- Upper deck of a 5-inch quadcopter: it carries the battery and an action camera mount, and closes the body.
- Datum: frame centre, y forward.
- Eight posts with M3 threads stand at (±12, 76), (±12, 26), (±12, −31) and (±9.5, −73) mm.
- Two camera side plates, 1.5 mm thick with inner faces 22 mm apart, send up tabs 19 mm long and 1.8 mm high, centred on y = 53.
- The flight camera's lens, 17.5 mm across, swings up through the deck from y = 67 forward.
- Propeller tips pass 22.5 mm from the centre line and need 5 mm of air.
- The battery presses with up to 24 N between the middle posts, the action camera with 12 N above the front four.
- Antennas sit near it, so it shouldn't screen radio. 1,000 a year.

Propeller room allows 17.5 mm each side; I take 15 mm, which still leaves 3 mm outside the post centres and clears the tips by 7.5 mm. Phenolic laminate doesn't screen the antennas, and a 2 mm sheet is routed in one setup.

The battery sets the thickness. With 24 N midway between posts 57 mm apart, the highest moment where the central window is at its widest is 12 × 23 = 276 N mm. The two strips beside the window are 13.8 mm wide together, so 9.2 mm³ and 30 MPa, a fair margin for this material.

The nose has a notch 18 mm wide, cut back to y = 65.8, for the lens. Open notches in the flanks take the side plates' tabs. Their floors stand 21.9 mm apart, with cutter reliefs in the corners so square tabs seat. Further windows and a forked tail save weight where little load passes.

The model, in FreeCAD:

```python
"""Top plate. The nose points to -y here, so y has the opposite sign to the brief's."""

import math

import FreeCAD as App
import Part
from FreeCAD import Vector

PLATE_T = 2
POST_ROWS = ((12, -76), (12, -26), (12, 31), (9.5, 73))
POSTS = [(side * x, y) for x, y in POST_ROWS for side in (1, -1)]
M3_HOLE = 3.1
NOSE_NOTCH_Y, NOSE_NOTCH_R = -74.8, 9     # room for the lens
TOP_HALF_WIDTH, TOP_NOSE_Y = 15, -79
TOP_TAIL = [(TOP_HALF_WIDTH, 34, 40), (12.4, 76, 2.8), (6.9, 76, 2.8), (0, 56, 4)]
TOP_TAIL_WINDOW = [(10.8, 35, 1.2), (9.3, 65, 1.2), (2.5, 53, 1.2)]
TOP_NOSE_WINDOW = [(0, -38, 2), (-7, -59, 2), (7, -59, 2)]   # under the action camera mount
CROSS_HALF = [(0, -4, 1.5), (8.1, -14, 1.2), (8.1, -3, 2), (3.5, 4, 1.5), (8.1, 12, 2), (8.1, 20, 1.2), (0, 11.5, 1.5)]
CAMERA_WIDTH = 22                         # bay for a mini camera; a micro goes in on spacers
TAB_Y = -53
TAB_LENGTH = 19
TAB_PLAY = 0.1
TAB_RELIEF, RELIEF_R = 2, 0.9             # cutter reliefs let square tabs fill square slots
SLOT_RELIEF = 1


def flipped(corners):
    return [(-x, y, r) for x, y, r in reversed(corners)]


def both_sides(half):
    return half + flipped([corner for corner in half if corner[0]])


def outline(corners):
    """A polygon with a radius at each corner."""
    points = [Vector(x, y, 0) for x, y, _ in corners]
    starts, ends, arcs = [], [], []
    for i, (x, y, radius) in enumerate(corners):
        point = points[i]
        start = end = point
        arc = None
        if radius:
            back = (points[i - 1] - point).normalize()
            ahead = (points[(i + 1) % len(points)] - point).normalize()
            half_angle = back.getAngle(ahead) / 2
            setback = radius / math.tan(half_angle)
            start, end = point + back * setback, point + ahead * setback
            middle = point + (back + ahead).normalize() * (radius / math.sin(half_angle) - radius)
            arc = Part.Arc(start, middle, end).toShape()
        starts.append(start)
        ends.append(end)
        arcs.append(arc)
    edges = []
    for i, arc in enumerate(arcs):
        edges.append(Part.LineSegment(ends[i - 1], starts[i]).toShape())
        if arc:
            edges.append(arc)
    return Part.Face(Part.Wire(edges))


SIDE_X = CAMERA_WIDTH / 2

notch_y = NOSE_NOTCH_Y + NOSE_NOTCH_R
nose = [(NOSE_NOTCH_R, notch_y, NOSE_NOTCH_R - 0.5), (NOSE_NOTCH_R, TOP_NOSE_Y, 2.9), (TOP_HALF_WIDTH, TOP_NOSE_Y, 2.9)]
floor, end = SIDE_X - TAB_PLAY / 2, (TAB_LENGTH + TAB_PLAY) / 2
rear = [(floor, end - TAB_RELIEF, 0), (floor - SLOT_RELIEF, end - TAB_RELIEF, RELIEF_R), (floor - SLOT_RELIEF, end, RELIEF_R),
        (TOP_HALF_WIDTH, end, 1)]
notch = [(x, TAB_Y - y, r) for x, y, r in reversed(rear)] + [(x, TAB_Y + y, r) for x, y, r in rear]
plate = outline(both_sides(nose + notch + TOP_TAIL)).extrude(Vector(0, 0, PLATE_T))
for window in (TOP_NOSE_WINDOW, both_sides(CROSS_HALF), TOP_TAIL_WINDOW, flipped(TOP_TAIL_WINDOW)):
    plate = plate.cut(outline(window).extrude(Vector(0, 0, PLATE_T)))
for x, y in POSTS:
    plate = plate.cut(Part.makeCylinder(M3_HOLE / 2, PLATE_T, Vector(x, y, 0)))

result = plate
Part.show(result)
```
